A hand-set vertical slide needs the loose strip that takes up play in its dovetail and lets it be locked. The fixed dovetail is hard-anodised aluminium, 4.5 mm high with 60 degree flanks. The slider is 50 mm long, and its slot leaves 3.3 mm beside one flank, measured level, and is 4.8 mm deep. Four things press on the strip from the side, square to the travel and 2.6 mm above the dovetail's foot: locking screws with flat 2.3 mm points at ±12.7 mm from the slider's middle, and coil springs, 2.3 mm across and pressing with 9 N each, at ±20.5. The strip must travel with the slider and slide without grease. 60 a year.

Brass is the softer partner here: it slides dry on the hard anodise, and it wears before the rail does. The strip is milled from bar.

Its section is a parallelogram with both long faces at 60 degrees, so it lies flat on the flank. It measures 3 mm level, in a space of 3.3, which leaves 0.3 mm to drop it in. It reaches from 0.3 to 4.5 mm above the dovetail's foot, and so touches neither the slot's roof nor the rail's face.

Screws pushing square on a sloping face would slip along it. Each of the four therefore has a flat-bottomed dimple, 2.5 mm wide and 0.9 deep at its middle. The dimples also carry the strip along with the slider, so it needs no fastening. The springs' 18 N act on both flanks: at a friction of 0.1 that is at least 2 × 1.8 = 3.6 N of drag.

The model, in FreeCAD:

```python
"""Gib."""

import math
import FreeCAD as App
import Part
from FreeCAD import Vector

BACK = Vector(0, 1, 0)
SIDES = (-1, 1)
DOVE_W = 14
DOVE_H = 4.5
DOVE_ANGLE = 60
DOVE_SLOPE = 1 / math.tan(math.radians(DOVE_ANGLE))
SLIDER_L = 50
LOCK_X = 2.6
LOCK_PITCH = 25.4
GIB_W, GIB_L, GIB_DIMPLE = 3, SLIDER_L, 2.5
GIB_SCREW_PITCH = 41


def flank(x):
    """Half the dovetail's width at x above its foot."""
    return DOVE_W / 2 - (DOVE_H - x) * DOVE_SLOPE


LOCKS, GIB_SCREWS = ([s * pitch / 2 for s in SIDES] for pitch in (LOCK_PITCH, GIB_SCREW_PITCH))
GIB_SEAT = -flank(LOCK_X) - GIB_W + 0.9
GIB_SECTION = [(0.3, -flank(0.3)), (0.3, -flank(0.3) - GIB_W), (DOVE_H, -flank(DOVE_H) - GIB_W), (DOVE_H, -flank(DOVE_H))]

points = [Vector(x, y, -GIB_L / 2) for x, y in GIB_SECTION]
gib = Part.Face(Part.makePolygon(points + points[:1])).extrude(Vector(0, 0, GIB_L))
dimples = [Part.makeCylinder(GIB_DIMPLE / 2, 2, Vector(LOCK_X, GIB_SEAT - 2, z), BACK) for z in sorted(LOCKS + GIB_SCREWS)]
gib = gib.cut(dimples)

result = gib
Part.show(result)
```
